A robot charges itself by backing onto a dock, at 55 V and 27 A, through two copper contacts, 40 mm square with 6 mm corners and 8 mm thick. They are 60 mm apart, centre to centre. Each is screwed to a 12 mm brass stem, 11 mm long, whose 18 mm head lies at the back. This part holds both and insulates them from a 2 mm steel panel, which has a 108 x 34 mm window behind them and four M4 nuts on a 132 x 42 mm pattern. The dock's pads must touch copper only, and everything has to stay behind a bumper that stands 30 mm off the panel. Plan for 200 a year, indoors, with repeated docking knocks.

Acetal insulates, takes knocks and mills cleanly, and at 200 a year milling from plate needs no mould.

The block is 150 x 60 x 16 mm, enough to cover the window and reach the four nuts. Two pockets, 40.4 mm square and 5 deep, hold the contacts and stop them turning. The contacts stand 3 mm proud, so the dock's pads never reach the plastic, and their faces are 19 mm off the panel, well behind the bumper.

Under each pocket 11 mm of acetal remains, the length of the stem. Contact and stem therefore clamp metal on metal, and the joint doesn't loosen as the plastic creeps. The stems pass through 12.5 mm holes.

The four M4 screws sit in 8 mm counterbores, 5 deep, which puts their heads 1 mm below the face and over 13 mm from the copper. Between the two contacts there is 20 mm.

The model, in FreeCAD:

```python
"""Charge block."""

import FreeCAD as App
import Part
from FreeCAD import Vector

CHARGE_BLOCK = (150, 60, 16)
CHARGE_HOLES = (132, 42)
CONTACT = 40
CONTACTS = [(30, 0), (-30, 0)]
CONTACT_SUNK = 5
CONTACT_R = 6
STEM_HOLE = 12.5
CLEAR = {3: 3.4, 4: 4.5, 5: 5.5, 6: 6.6, 8: 9, 10: 11}


def quad(x, y):
    """The four corners, anticlockwise from (-x, -y)."""
    return [(-x, -y), (x, -y), (x, y), (-x, y)]


def grid(pitch, at=(0, 0)):
    return [(at[0] + x, at[1] + y) for x, y in quad(pitch[0] / 2, pitch[1] / 2)]


length, width, height = CHARGE_BLOCK
block = Part.makeBox(length, width, height, Vector(-length / 2, -width / 2, 0))

floor = height - CONTACT_SUNK
side = CONTACT + 0.4
cuts = []
for x, y in CONTACTS:
    pocket = Part.makeBox(side, side, CONTACT_SUNK, Vector(x - side / 2, y - side / 2, floor))
    corners = [e for e in pocket.Edges if abs(e.BoundBox.ZLength - CONTACT_SUNK) < 0.01]
    cuts.append(pocket.makeFillet(CONTACT_R, corners))
    cuts.append(Part.makeCylinder(STEM_HOLE / 2, height + 2, Vector(x, y, -1)))
for x, y in grid(CHARGE_HOLES):
    cuts.append(Part.makeCylinder(CLEAR[4] / 2, height + 2, Vector(x, y, -1)))
    cuts.append(Part.makeCylinder(8 / 2, CONTACT_SUNK, Vector(x, y, floor)))

result = block.cut(cuts).removeSplitter()
Part.show(result)
```
